The middle section of a 90 mm square servo motor holds the stator, joins two end brackets 162.5 mm apart and sheds about 150 W to still air; 6,000 are needed a year. From its front face, the stator stack (82.1 ±0.011 mm across, 140 long, steel) lies at 15.5 to 155.5 mm and passes on 19.1 N m at up to 110 °C; a 4.1 mm notch along its rim, with its floor 38.9 mm from the axis at 180°, must be clocked. The brackets enter 4.5 mm with spigots for bores of 81 mm in front and 82 behind, each held by four M4 screws at 47.5 mm radius (front from 60°, rear from 30°, every 90°, anticlockwise from the right seen from the rear), with a 3 mm dowel in the rear face at that radius and 60°; M6 mounting screws at 50 mm radius on the diagonals need free corners, and one side takes a 28 mm wide nameplate.

Everything outside can be the same from end to end, so I extrude the section in 6063-T6 and saw it. A casting this long would need draft in its bore. The corners are cut back to leave lands 55 mm wide, which clears the M6 heads and keeps metal round the M4 threads.

The wall is 4 mm at the flats and 2.5 mm under the cooling grooves. Two sides carry six grooves each; the other two keep a flat just under 30 mm wide for the nameplate.

Still air won't take the 150 W. With the section at 110 °C in a 40 °C room, convection from its 0.072 m² takes about 37 W and radiation 33 W, which leaves 80 W to pass through the front bracket. To give those to the air as well, convection would have to take 117 W, which needs about 0.23 m². A 90 mm square round an 82 mm bore has no room for three times the surface, and the black paint already radiates nearly all that a surface can. So the section doesn't meet this need, and the lead engineer has to choose. Either the motor has its full rating only when bolted to a metal machine face that draws off 80 W and stays under 50 °C, or it is rated for still air alone, and its load comes down until it loses no more than 70 W. I'd take the first, which is usual for servo motors, and state both limits in the data sheet.

The bore is turned to 81 mm in front and 82 mm from 15.5 mm on, and the step stops the stator. With the 82 held to 0/−0.02, the shrink fit is at least 0.089 mm. Heat takes 0.084 of that at 110 °C, and the 0.005 left is no more than the roughness of the two faces, so I don't rely on it for the torque. The housing is shrunk on over a film of retaining compound, which has to bear only 0.013 MPa in shear at 19.1 N m. Two 3.98 mm holes through the nameplate's side take 4 mm pins, which guide the notch as the stator slides in.

The model, in CadQuery:

```python
"""Housing. Z runs to the rear from its front face, and Y is up; a size that ends in _AT counts from the motor's mounting face, 9.5 mm further forward."""

import math
import cadquery as cq

FRAME = 90
LAND = 27.5  # half the width of a flat side
RELIEF_R = 11  # corner relief that lets the mounting screws pass
EDGE_R = 1.5
LEAD_IN = 0.5
HOUSING_AT = 9.5
BRACKET_AT = 172
TIE_R, FRONT_TIE_ANGLE = 47.5, 60  # M4 screws that tie the brackets to the housing
REAR_TIE_ANGLE = 30
TIE_THREAD = 12
DOWEL_SEAT = 2.98
DOWEL_DEPTH = 5
HOUSING_L = BRACKET_AT - HOUSING_AT
GROOVE_W, GROOVE_PITCH, GROOVE_FIRST, GROOVE_FLOOR_R = 3.5, 5.5, 6.25, 43.5
STATOR_D, FRONT_BORE_D = 82, 81  # the step between them stops the stator
PIN_L = 6
PIN_HOLE = 3.98
PINS_AT = (110, 158)
STACK_AT = 25


def tan(degrees):
    return math.tan(math.radians(degrees))


def polar(r, degrees):
    return r * math.cos(math.radians(degrees)), r * math.sin(math.radians(degrees))


def bolt_circle(r, count, first):
    return [polar(r, first + k * 360 / count) for k in range(count)]


def revolved(*points):
    """An outline of (radius, z) points, revolved about Z."""
    return cq.Workplane("XZ").polyline(points).close().revolve(360, (0, 0), (0, 1))


def tapped(d, depth):
    """A blind tapped hole down from z = 0, with the tap drill's run-on and point."""
    pitch, drill = TAPS[d]
    floor = drill_depth(d, depth)
    return revolved((0, 0), (d / 2, 0), (d / 2, -depth), (drill / 2, -depth), (drill / 2, -floor), (0, -floor - drill / 2 * tan(20)))


def drill_depth(d, depth):
    return round(depth + 1.6 * TAPS[d][0], 1)


TAPS = {2.5: (0.45, 2.05), 3: (0.5, 2.5), 4: (0.7, 3.3)}  # pitch, tap drill
HOUSING_DOWEL = polar(TIE_R, 60)
STATOR_STOP = STACK_AT - HOUSING_AT


def frame_body():
    corner_reliefs = (
        cq.Workplane("XY")
        .rect(2 * (LAND + 20), 2 * (LAND + 20), forConstruction=True)
        .vertices()
        .rect(40, 40)
        .extrude(HOUSING_L)
        .edges("|Z")
        .fillet(RELIEF_R)
    )
    return (
        cq.Workplane("XY")
        .rect(FRAME, FRAME)
        .extrude(HOUSING_L)
        .cut(corner_reliefs)
        .edges("|Z")
        .filter(lambda e: max(abs(e.Center().x), abs(e.Center().y)) > FRAME / 2 - 0.01)
        .fillet(EDGE_R)
    )


def housing_body():
    middles = [GROOVE_FIRST + k * GROOVE_PITCH for k in range(3)]
    upright = (
        cq.Workplane("XY")
        .pushPoints([(side * x, 0) for x in middles for side in (1, -1)])
        .rect(GROOVE_W, FRAME + 2)
        .extrude(HOUSING_L)
    )
    level = (  # the sides keep a flat for the nameplate
        cq.Workplane("XY")
        .pushPoints([(0, side * middles[-1]) for side in (1, -1)])
        .rect(FRAME + 2, GROOVE_W)
        .extrude(HOUSING_L)
    )
    core = cq.Workplane("XY").circle(GROOVE_FLOOR_R).extrude(HOUSING_L)
    return (
        frame_body()
        .cut(upright.cut(core))
        .cut(level.cut(core))
        .edges("|Z")
        .filter(lambda e: min(abs(e.Center().x), abs(e.Center().y)) < LAND - 5)
        .fillet(0.6)
    )


front, rear = FRONT_BORE_D / 2, STATOR_D / 2
bore = revolved(
    (0, 0), (front + LEAD_IN, 0), (front, LEAD_IN), (front, STATOR_STOP), (rear, STATOR_STOP),
    (rear, HOUSING_L - LEAD_IN), (rear + LEAD_IN, HOUSING_L), (0, HOUSING_L))
part = housing_body().cut(bore)

rear_tap = tapped(4, TIE_THREAD)
front_tap = rear_tap.mirror("XY")
for x, y in bolt_circle(TIE_R, 4, FRONT_TIE_ANGLE):
    part = part.cut(front_tap.translate((x, y, 0)))
for x, y in bolt_circle(TIE_R, 4, REAR_TIE_ANGLE):
    part = part.cut(rear_tap.translate((x, y, HOUSING_L)))

pins = (
    cq.Workplane("YZ", origin=(-FRAME / 2, 0, 0))
    .pushPoints([(0, z - HOUSING_AT) for z in PINS_AT])
    .circle(PIN_HOLE / 2)
    .extrude(PIN_L)
)
part = part.cut(pins).faces("<X").edges("%CIRCLE").chamfer(0.3)

dowel = (
    cq.Workplane("XY", origin=(0, 0, HOUSING_L))
    .moveTo(*HOUSING_DOWEL)
    .circle(DOWEL_SEAT / 2)
    .extrude(-DOWEL_DEPTH)
)
result = part.cut(dowel)
```
